We need the hand-turned lock for a folding drone arm. Measure along the arm from the face where arm and fork butt, outward positive.

The fork ends in a 1 in 10 cone, 27.2 mm across at 0 and growing inboard to a shoulder at -18. The arm has an M27 x 1.5 thread from 5 to 17 and is a plain 25 mm tube from 18 to a motor mount, 32 mm wide, at 205. Arm and fork are hinged on a 6 mm steel pin that crosses the arm at -35, 10.5 mm off its axis. Spread, the lock must take up all play between the two and carry 25 N·m of bending across the joint. Allow for 0.3 mm of wear and tolerance on the diameter. With the arm folded, the lock's inboard end must press on a flat face at -15.

It must free the joint completely, yet never come off the arm, and it must not creep under rotor vibration. Gloved hands, rain and grit. 100 a year.

Bending has to cross a butt joint without play, so the lock is a sleeve that the arm's thread drives inboard until it wedges on the cone. Its thrust pushes the arm outward, and the hinge pin holds against it, so that the pin's play is taken up too. It is turned from 6061-T6, knurled outside, with taper, thread and grooves cut in one chucking so that they run true.

It reaches from -15 to 27 and is 33 mm across. The tapered mouth stops 3 mm short of the fork's shoulder, and the bore is relieved to 27.4 for 3 mm past the butt. Only the taper can stop it, and 3 mm at 1 in 10 takes up the 0.3 of wear. At that relief the wall is 2.8 mm, and 25 N·m gives about 14 MPa.

Unscrewed, the sleeve runs off its thread and slides on the tube. The 25.4 mm lip at its outer end can pass neither the M27 thread nor the motor mount, so it stays on the arm. A groove in this lip holds a 1.5 mm O-ring, squeezed by 0.25 on the tube, as the drag against creep.

The part in build123d (millimetres):

```python
"""Fold sleeve. Knurled. Off its thread it still stays on the tube.

x points outward along the arm, and the face where arm and fork butt lies at x = 98."""

from build123d import *

LEAD_IN = 0.5
FOLD_BUTT = 98
TAPER_D, TAPER = 27.2, 1 / 10  # at the butt
SLEEVE, SLEEVE_D = (83, 125), 33
SLEEVE_DRAW = 3  # the sleeve is relieved so far beyond the fork's tip, and clears its shoulder by as much, so that only the taper stops it
SLEEVE_THREAD = 27
SLEEVE_BORE = 25.4
SLEEVE_RELIEF = (116.5, 119.5)
SLEEVE_RELIEF_D = 27.4
DRAG_RING_X = 122.2
DRAG_GROOVE = (27.5, 2)
LOW = (Align.CENTER, Align.CENTER, Align.MIN)
X = Vector(1, 0, 0)


def facing(point, way, toward=None):
    """A place at the point whose z is the way given, and whose x is toward."""
    return Plane(origin=point, z_dir=way, x_dir=toward).location


def taper_at(x):
    return TAPER_D + TAPER * (FOLD_BUTT - x)


SLEEVE_PROFILE = (  # diameter and x of its bore, from the mouth
    (taper_at(SLEEVE[0]) + LEAD_IN, SLEEVE[0]), (taper_at(SLEEVE[0] + LEAD_IN), SLEEVE[0] + LEAD_IN), (TAPER_D, FOLD_BUTT))

(mouth, back), (relief, lip), draw = SLEEVE, SLEEVE_RELIEF, FOLD_BUTT + SLEEVE_DRAW
with BuildPart() as sleeve:
    with Locations(facing(X * mouth, X)):
        Cylinder(SLEEVE_D / 2, back - mouth, align=LOW)
    chamfer(sleeve.edges().filter_by(GeomType.CIRCLE), LEAD_IN)
    with BuildSketch():
        Polygon((mouth, 0), *[(x, diameter / 2) for diameter, x in SLEEVE_PROFILE], (FOLD_BUTT, SLEEVE_RELIEF_D / 2), (draw, SLEEVE_RELIEF_D / 2),
                (draw, SLEEVE_THREAD / 2), (relief, SLEEVE_THREAD / 2), (relief, SLEEVE_RELIEF_D / 2),
                (lip, SLEEVE_RELIEF_D / 2), (lip, SLEEVE_BORE / 2), (back, SLEEVE_BORE / 2), (back, 0), align=None)
    revolve(axis=Axis.X, mode=Mode.SUBTRACT)
    with Locations(facing(X * DRAG_RING_X, X)):
        Cylinder(DRAG_GROOVE[0] / 2, DRAG_GROOVE[1], mode=Mode.SUBTRACT)

result = sleeve.part
```
